- Holds a robot's lift reducer and one end of the cam shaft that it drives through spur gears.
- Datum: reducer axis at its mounting face; z toward the pinion.
- Reducer: Ø60 register, four M6 on Ø72, put in with the pinion fitted and screwed from the pinion's side.
- Pinion: Ø57.5, teeth at z 20 to 48; its outer bearing is 55 × 13, from z 50.
- Cam shaft: parallel, 87.5 mm forward, same height. Gear Ø127.5, teeth at z 21 to 47; bearing 52 × 23, from z 49.
- Floor plate: 65.65 mm below the axis. A rib on it lies 29 to 35.4 mm forward, its top 43 mm below the axis.
- A cable trough is carried 42 mm above the axis.
- Torque at the cam shaft: 270 N m rated.
- The welded floor is not flat or exact. 300 a year.

At 270 N m the teeth push with 270/0.06125 = 4.4 kN. If reducer and shaft stood on separate brackets, the welded floor would set their centre distance. One U-shaped block keeps nearly all of both to itself.

It is milled from 6061-T6. The foot, the reducer's register and both bearing seats are cut in one set-up, so their axes are parallel. The cam shaft's other end runs in a bearing on the floor, 259 mm away: 0.1 mm of error there still moves the gear by 0.01 mm, and skews it by as much across its teeth. A welded floor can be 0.5 mm out, and 0.05 mm of skew would load the teeth at one end, so that bearing's block must be shimmed until they bear across their full width. One wall, 14 mm thick, takes the reducer. The other, 26.5 mm, holds both bearings, so the pinion is supported on both sides of its teeth.

The Ø60 register also lets the Ø57.5 pinion through, so the reducer goes in complete. Four Ø11 holes in the far wall let a key reach its screws.

The gap between the walls is 35 mm, for teeth that span z 20 to 48. The foot arches over the floor's rib with 5 mm to spare. Six M8 threads and two dowel holes fix it to the floor.

The model, in CadQuery:

```python
"""Lift motor mount. Its three seats are bored in one set-up, so nearly all the tooth force stays in this block and the weldment has hardly any say in the centre distance."""

import math
import cadquery as cq


def polar(radius, degrees):
    return radius * math.cos(math.radians(degrees)), radius * math.sin(math.radians(degrees))


def bolt_circle(diameter, count, start=0):
    return [polar(diameter / 2, start + 360 * k / count) for k in range(count)]


CLEAR = {3: 3.4, 4: 4.5, 5: 5.5, 6: 6.6, 8: 9}  # ISO 273 clearance holes
DOWEL_D = 6
TAP_DEPTH = 17
SMALL_TAP_DEPTH = 8
FLOOR_UNDER = 28
CHASSIS_T = 6.35
FLOOR = FLOOR_UNDER + CHASSIS_T
MODULE = 2.5
SHAFT_Y = 127
SHAFT_Z = 100
BEARING_X = 118
BEARING_D = 52
BEARING_W = 23
BLOCK_T = 26.5
BLOCK_W = 72
BLOCK_SCREW = 26
BEARING_SEAT, BEARING_LIP = BEARING_W + 0.4, 46  # under full load a block leans 0.1 degrees; its spherical roller bearing takes 0.5
LIFT_GEAR_TEETH = 49
LIFT_PINION_TEETH = 21
REDUCER_X = 69
LIFT_MOTOR_Y = SHAFT_Y + MODULE * (LIFT_GEAR_TEETH + LIFT_PINION_TEETH) / 2
PINION_X = REDUCER_X + 8
PINION_BEARING_D = 55
PINION_BEARING_W = 13
PINION_SHOULDER = 42
PINION_L = PINION_SHOULDER + PINION_BEARING_W
MOUNT_T, MOUNT_HALF, MOUNT_TOP, MOUNT_BASE, MOUNT_HEEL, MOUNT_BORE, REDUCER_SCREWS = 14, 41, 42, -32, -22, 60, bolt_circle(72, 4, 45)
GEAR_WALL, GEAR_AXIS, SCREW_ACCESS = BEARING_X - REDUCER_X, SHAFT_Y - LIFT_MOTOR_Y, 11
MOUNT_L, PINION_SEAT = GEAR_WALL + BLOCK_T, PINION_X + PINION_L - BEARING_X + 0.4
MOUNT_ROWS = (MOUNT_T / 2, GEAR_WALL + BLOCK_T / 2)
MOUNT_SCREWS, MOUNT_TOP_SCREWS = [(y, row) for row in MOUNT_ROWS for y in (-10, 17)], [(12, row) for row in MOUNT_ROWS]
MOUNT_DOWELS = [(GEAR_AXIS, MOUNT_ROWS[1]), (17, 34)]

# in this part x points to the rear, y up and z along the shafts
FOOT = FLOOR - SHAFT_Z
LIFT_MOTOR_MOUNT = [(GEAR_AXIS - BLOCK_W / 2, FOOT, 1), (MOUNT_HEEL - 21, FOOT, 1), (MOUNT_HEEL - 21, -38, 10), (MOUNT_HEEL, -38, 10), (MOUNT_HEEL, FOOT, 1),  # over the cross rib
                    (27, FOOT, 1), (27, -42, 10), (MOUNT_HALF, -36, 4), (MOUNT_HALF, MOUNT_TOP, 20), (GEAR_AXIS - BLOCK_W / 2, MOUNT_TOP, 20)]
BLOCK_SCREWS = [(GEAR_AXIS + x, MOUNT_ROWS[1]) for x in (-BLOCK_SCREW, BLOCK_SCREW)]

part = cq.Workplane("XY").polyline([(x, y) for x, y, _ in LIFT_MOTOR_MOUNT]).close().extrude(MOUNT_L)
for x, y, radius in LIFT_MOTOR_MOUNT:
    part = part.edges(cq.selectors.NearestToPointSelector((x, y, MOUNT_L / 2))).fillet(radius)

# room for the cam shaft
part = part.cut(cq.Workplane("XY", origin=(-MOUNT_HALF - 200, -100, 0)).box(200, 200, GEAR_WALL, centered=False))

for floor, end in ((MOUNT_BASE, 2 * MOUNT_HALF), (FOOT, MOUNT_HEEL)):  # room for the pinion, and for the gear
    room = (
        cq.Workplane("XY", origin=(end - 200, floor, MOUNT_T))
        .box(200, 200, GEAR_WALL - MOUNT_T, centered=False)
        .edges("|Y")
        .fillet(9.525)
    )
    part = part.cut(room)

for x, z, diameter, depth in ((0, 0, MOUNT_BORE, MOUNT_T), (0, GEAR_WALL, PINION_BEARING_D, PINION_SEAT), (GEAR_AXIS, GEAR_WALL, BEARING_D, BEARING_SEAT)):
    part = part.cut(cq.Workplane("XY", origin=(x, 0, z)).circle(diameter / 2).extrude(depth))
    part = part.cut(cq.Workplane(obj=cq.Solid.makeCone(diameter / 2 + 0.5, diameter / 2, 0.5, cq.Vector(x, 0, z))))

end_face = cq.Workplane("XY", origin=(0, 0, MOUNT_L))
part = part.copyWorkplane(end_face).pushPoints([(0, 0), (GEAR_AXIS, 0)]).hole(BEARING_LIP)
part = part.copyWorkplane(end_face).pushPoints(REDUCER_SCREWS).cboreHole(CLEAR[6], SCREW_ACCESS, BLOCK_T)

foot_face = cq.Workplane("XZ", origin=(0, FOOT, 0))
for points, diameter, depth in ((BLOCK_SCREWS + MOUNT_SCREWS, 8, TAP_DEPTH), (MOUNT_DOWELS, DOWEL_D + 0.03, 10)):
    part = part.copyWorkplane(foot_face).pushPoints(points).hole(diameter, depth)

part = part.cut(cq.Workplane("XZ", origin=(0, MOUNT_TOP, 0)).pushPoints(MOUNT_TOP_SCREWS).circle(4 / 2).extrude(SMALL_TAP_DEPTH))

result = part
```
